Here is the door frame for a vacuum oven. It carries a heavy pane but never the vacuum, because the pane floats and seals on the chamber itself.

Datum: door centre and outer face; "right" is the hinge side, as seen from inside; depths run inwards.

- Pane: 357 x 350 x 12.7 mm, 4 kg, front at depth 18.2. It hangs on four 7 mm studs, 152 mm above and below centre, 159 right and 152 left, sliding 7 mm in depth. Springs round them push 26 N each on the frame.
- Hinge leaves lie on the top and bottom edges, 186 mm from centre. M6 bolts at 139 and 169 right, depth 13.
- Latch bush: M14, 188 left at mid-height. Its cam, at depth 17 to 27, has a lobe reaching 21 mm from the bush's axis; the door must stop it at both ends of a quarter turn.
- Safety shield on four posts at ±128 mm.
- View: at least 200 mm square. Width available: ±212.

400 a year, painted, wiped with alcohol.

With no vacuum load, the frame only has to stay square under a 4 kg pane and 104 N of spring force. A shallow tray of 2 mm DC01 steel does that: laser-cut, four flanges folded, powder coated.

The flanges are 26 mm deep. They stiffen the face and hold the M6 clinch nuts for the hinge bolts at half their depth. The tray is 412 mm wide and 372 mm high, so it hides the edges of the pane and fits between the hinge leaves. The flanges stop short of the corners, so no corner needs welding.

The window is 230 mm square with 12 mm corners. Stud holes of 8 mm leave 0.5 mm round each stud, so the pane can slide. The shield's posts clinch into 7.1 mm holes.

On the latch side the flange has a notch, 42 mm long and starting at depth 15.5. The cam's lobe swings in it, and the notch's two ends stop the handle without another part.

CAD program (build123d, mm):

```python
"""Door."""

from build123d import *

UP = (0, 0, 1)
FRONT = (-1, 0, 0)
REAR = (1, 0, 0)
ON = (Align.CENTER, Align.CENTER, Align.MIN)
BOTH, QUARTERS = (-1, 1), (0, 90, 180, 270)
CLINCH_M6 = 8.7
STANDOFF_D = 7.1
SHEET = 2
AXIS = 300
DOOR_Y, DOOR_Z, DOOR_T, WINDOW = 206, 186, 26, 230
SHIELD_PITCH = 256
OVERHANG = 7  # the glass is wider on the hinge side, so that its clips swing clear of the gasket's lip
STUD_AT = 152
PIVOT_X = 13
PIVOT_Y = 194
LEAF_BOLTS = (25, 55)
LATCH_Y = -188
CAM_X = 17
CAM_REACH = 21


def at(x, y, z, axis=UP):
    """A place whose z points along axis; its x is the product's x, or y if the axis lies along x."""
    return Plane((x, y, z), (0, axis[0], 0) if axis[0] else (1, 0, 0), axis).location


FLIP = Rot(180, 0, 0)
DOOR = at(0, 0, AXIS, REAR)
CORNERS = [DOOR * Pos(x, 0) * Rot(0, 0, a) for a, x in zip(QUARTERS, (OVERHANG, 0, 0, OVERHANG))]
GLASS_STUDS = [c * Pos(STUD_AT, STUD_AT) for c in CORNERS]
SHIELD_POSTS = [DOOR * g * FLIP for g in GridLocations(SHIELD_PITCH, SHIELD_PITCH, 2, 2)]
LEAVES = [at(PIVOT_X, PIVOT_Y, AXIS + s * DOOR_Z) * Rot(0, 90 - 90 * s, 0) for s in BOTH]
LEAF_NUTS = [p * Pos(0, -y) for p in LEAVES for y in LEAF_BOLTS]
LATCH = at(0, LATCH_Y, AXIS, FRONT)


def fold(plane, points, t, length):
    """Sheet of thickness t, bent at a radius of t along a centre line, centred on the plane."""
    here, *corners = map(Vector, points)
    with BuildPart() as strip:
        with BuildSketch(plane):
            with BuildLine():
                for corner, onward in zip(corners, corners[1:]):
                    start, end = (corner + (p - corner).normalized() * 1.5 * t for p in (here, onward))
                    TangentArc(start, end, tangent=Line(here, start) % 1)
                    here = end
                Line(here, corners[-1])
            trace(line_width=t)
        extrude(amount=length / 2, both=True)
    return strip.part


def channel(width, height, t):
    """Centre line of a U with these outside sizes."""
    x = (width - t) / 2
    return [(-x, height), (-x, t / 2), (x, t / 2), (x, height)]


def pan(length, width, height, t):
    """A tray with four flanges and relieved corners."""
    with BuildPart() as tray:
        add(fold(Plane.XZ, channel(length, height, t), t, width - 4 * t - 1))
        add(fold(Plane.YZ, channel(width, height, t), t, length - 4 * t - 1))
    return tray.part


def pierce(places, d):
    """Holes through the sheet that lies at these places."""
    with Locations(*places):
        Cylinder(d / 2, 14, mode=Mode.SUBTRACT)


local = lambda places: [DOOR.inverse() * p for p in places]
with BuildPart() as door:
    add(pan(2 * DOOR_Y, 2 * DOOR_Z, DOOR_T, SHEET))
    with BuildSketch():
        RectangleRounded(WINDOW, WINDOW, 12)
    extrude(amount=SHEET, mode=Mode.SUBTRACT)
    with Locations((-DOOR_Y, 0, CAM_X - 1.5)):
        Box(10, 2 * CAM_REACH, DOOR_T, align=ON, mode=Mode.SUBTRACT)  # the ends of this notch stop the latch
    pierce(local(SHIELD_POSTS), STANDOFF_D)
    pierce(local(GLASS_STUDS), 8)
    pierce(local(LEAF_NUTS), CLINCH_M6)
    pierce(local([LATCH]), 14.3)

result = door.part
```
